To free a magnetic welding crawler from a pipe, the user turns a stainless M10 screw down against the running surface; this block is its nut, and it must pass up to 500 N upward into the chassis. The chassis plate is 10 mm thick and upright, and its lower edge is 30 mm above the running surface's crown; the screw's axis stands vertical, 11 mm out from the plate's face. Two M5 threads in the plate lie 44 mm above the crown, 11.5 mm to either side of that axis. The screw is used at every joint, outdoors in grit and rain, and 200 crawlers are built a year with one block each.

A stainless screw in a stainless or aluminium thread can gall when it is run under load with grit in it. The block is therefore brass, milled and tumbled, with no coating to wear off the thread.

It is 36 mm wide, 19 mm deep and 20 mm high. The height gives the M10 two diameters of thread. With the axis 11 mm out, 6 mm of brass stays behind the thread and 3 mm in front.

The push tries to tip the block about its top edge: 500 × 11 = 5.5 N m. The two M5 screws sit 10 mm below that edge, so they share 550 N, well within their strength. Their heads are sunk 4 mm. Set at mid-height, the screws leave at least 2.8 mm of brass between their holes and the jack's thread.

The model, in build123d:

```python
"""Jack block."""

from build123d import *

CLEARANCE = {3: 3.4, 4: 4.5, 5: 5.5, 6: 6.6, 8: 9}
COUNTERBORE = {3: 6, 4: 7.5, 5: 9.5, 6: 11, 8: 14}
BODY_Y = 56
JACK_AT = (-18, 67)
JACK_D = 10
JACK_BLOCK, JACK_Z, JACK_SINK = (36, 19), (34, 54), 4
JACK_SCREWS = [(JACK_AT[0] + x, sum(JACK_Z) / 2) for x in (-11.5, 11.5)]
FACING = {"+Z": (0, 0, 0), "-Z": (180, 0, 0), "+X": (0, 90, 0), "-X": (0, -90, 0), "+Y": (-90, 0, 0), "-Y": (90, 0, 0)}
DOWN = (Align.CENTER, Align.CENTER, Align.MAX)


def on(face, level, points=((0, 0),)):
    """Places on the face that looks that way; each point gives the other two coordinates."""
    k = "XYZ".index(face[1])
    return [Location((*p[:k], level, *p[k:]), FACING[face]) for p in points]


def side(y):
    """Sketch plane with X and Z at that Y; a positive extrusion runs toward -Y."""
    return Plane.XZ.offset(-y)


def panel(x0, x1, y0, y1, r=0, mode=Mode.ADD):
    with Locations(((x0 + x1) / 2, (y0 + y1) / 2)):
        RectangleRounded(x1 - x0, y1 - y0, r, mode=mode) if r else Rectangle(x1 - x0, y1 - y0, mode=mode)


def drill(places, d, depth):
    with Locations(*places):
        Cylinder(d / 2, depth, align=DOWN, mode=Mode.SUBTRACT)


def counterbore(places, size, depth, head):
    drill(places, CLEARANCE[size], depth)
    drill(places, COUNTERBORE[size], head)


width, depth = JACK_BLOCK
with BuildPart() as nut:
    with BuildSketch(side(0)):
        panel(JACK_AT[0] - width / 2, JACK_AT[0] + width / 2, *JACK_Z, 2)
    extrude(amount=-depth)
    counterbore(on("+Y", depth, JACK_SCREWS), 5, depth, JACK_SINK)
    drill(on("+Z", JACK_Z[1], [(JACK_AT[0], JACK_AT[1] - BODY_Y)]), JACK_D, JACK_Z[1] - JACK_Z[0])

result = nut.part
```
